A vacuum oven's door is latched by a stainless steel cam that swings a quarter turn, from upright to level, through the recess wall. We need the catch behind that wall. Depths are from the cabinet's face, heights from the cam's axis.

- Cam: 3 mm thick, 10 mm wide, with a round end 19 mm from its axis. The wall's outer face is at 12.7 mm.
- Latched, the cam's front face lies 6.3 mm deep.
- The door's springs begin to press 2.8 mm before that. The catch must take hold earlier, draw the door in and bear 28 N.
- Effort: 40 N at most on a handle 38 mm long from the axis.
- Wall opening: 9 mm below to 19 mm above, back to 12.7 mm deep.
- Two M4 screws come through slots in the wall, 12 mm deep, 16 mm below and 26 mm above. They reach 6 mm past it.
- Free depth: 1.2 to 25 mm.
- Yearly need: 600.

The cam must catch before the springs press, so the keeper is a ramp that ends in a flat seat. The ramp rises 3.7 mm over 12 mm, more than the 2.8 mm needed. Above it the window is open to the front, so the cam can come in ahead of its seat.

With friction of 0.2, I expect 28 x (3.7 / 12 + 0.2) x 16 / 38 = 6 N at the handle.

Brass slides on a stainless cam without galling, and C360 mills cleanly. The window's corners are rounded to 2.5 mm for the cutter.

The bar that carries the seat is 4.1 mm deep and 6 mm thick. With the full load at the ramp's tip, it sees 28 x 21 / (6 x 4.1² / 6) = 35 MPa at its root, which brass bears easily. Its front stands 2.2 mm deep, so there is 1 mm for setting it forward.

The 6 mm thickness uses all the thread that the screws offer. Each tapped hole sits in the middle of a solid end 14 mm high.

The model, in FreeCAD:

```python
"""Keeper."""

import FreeCAD as App
import Part
from FreeCAD import Vector

DOOR_T = 23
DOOR_Y = -17
BUSH_PROUD = 0.3
KEEPER_T, KEEPER_SCREWS = 6, [(12, -16), (12, 26)]


def round_corners(prism, radius):
    upright = [e for e in prism.Edges if e.BoundBox.ZLength > KEEPER_T / 2]
    return prism.makeFillet(radius, upright)


def keeper_blank():
    blank = Part.makeBox(18, 56, KEEPER_T, Vector(11.2 - 18 / 2, 5 - 56 / 2, 0))
    return round_corners(blank, 2)


def keeper_window():
    """Open to the front, so that the cam finds the ramp before the door's springs press, and rides up it onto the seat."""
    seat = DOOR_Y + DOOR_T + BUSH_PROUD
    points = [(seat, -9), (13, -9), (13, 19), (-4, 19), (-4, 12), (seat - 3.7, 12), (seat, 0)]
    outline = Part.makePolygon([Vector(x, y, 0) for x, y in points + points[:1]])
    window = Part.Face(outline).extrude(Vector(0, 0, KEEPER_T))
    return round_corners(window, 2.5)


keeper = keeper_blank().cut(keeper_window())
for x, y in KEEPER_SCREWS:
    keeper = keeper.cut(Part.makeCylinder(2, KEEPER_T, Vector(x, y, 0)))

result = keeper
Part.show(result)
```
